A fault current in this breaker pole runs through a copper strap and back through the contact arm above it, which drives the two apart. Your part strengthens their field, so that the arm opens sooner.

Positions are from the pole's centre line on the case's back, y to the line end, z forward.
- Strap, 10 wide: upper leg z 12 to 14, lower leg z 4 to 6. The lower leg's current pulls the arm back. The loop is open for 6.5 mm, from y 42.5 to 49.
- Arm, 3 wide: z 19 to 25 when shut; it leaves forward.
- Case: seat 16.9 wide at z 6.7, y 19.8 to 26.2.
- Insulating shroud: covers the part from z 14 to 29.2, and takes 10.2 of the width between its sides at z 14, widening to 10.5 at z 29.2.

The part goes onto the strap before the contact is brazed there, 7.5 mm away. The supply is 60 Hz, with up to 65 kA available. Make 12,000 a year.

The iron has to surround the arm and the strap's upper leg, yet let the arm out. That gives a U, open to the front. Its web passes between the strap's legs, so the lower leg, which pulls the arm back, stays outside.

The web is 4.6 high and leaves 0.7 to each leg. The slot is 11 wide, 0.5 clear of the strap on each side. The sides are 2.75 thick and reach z 29, which is 4 beyond the shut arm.

A fault rises within milliseconds, and eddy currents in a solid block would delay the field. I stack twelve laminations of 0.5 mm M400-50A along the current's path, stamped and interlocked in the die. The 6 mm stack passes through the strap's 6.5 opening and then slides to its seat.

The surface is blackened, as that bears the heat of brazing the contact nearby. How much force the iron adds is to be tested.

CAD program (CadQuery, mm):

```python
"""Slot motor. Laminations round the contact arm and the strap's upper leg, which strengthen the field that parts them.

Drawn from y = 0, which lies at y 20 in the pole; x and z are the pole's own.
"""

import cadquery as cq

CASE_SPLIT = 58
MOTOR_W = 16.5
MOTOR_SLOT = 11
MOTOR_Y = (20, 26)
MOTOR_Z = (6.7, 11.3, 29)


def band(width, v0, v1, radius):
    """A block of one width, centred on x, with its edges along y rounded."""
    return (
        cq.Workplane("XY", origin=(0, 0, v0))
        .box(width, MOTOR_Y[1] - MOTOR_Y[0], v1 - v0, centered=(True, False, False))
        .edges("|Y")
        .fillet(radius)
    )


stack = band(MOTOR_W, MOTOR_Z[0], MOTOR_Z[2], 1).cut(
    band(MOTOR_SLOT, MOTOR_Z[1], CASE_SPLIT, 0.5)
)

result = stack
```
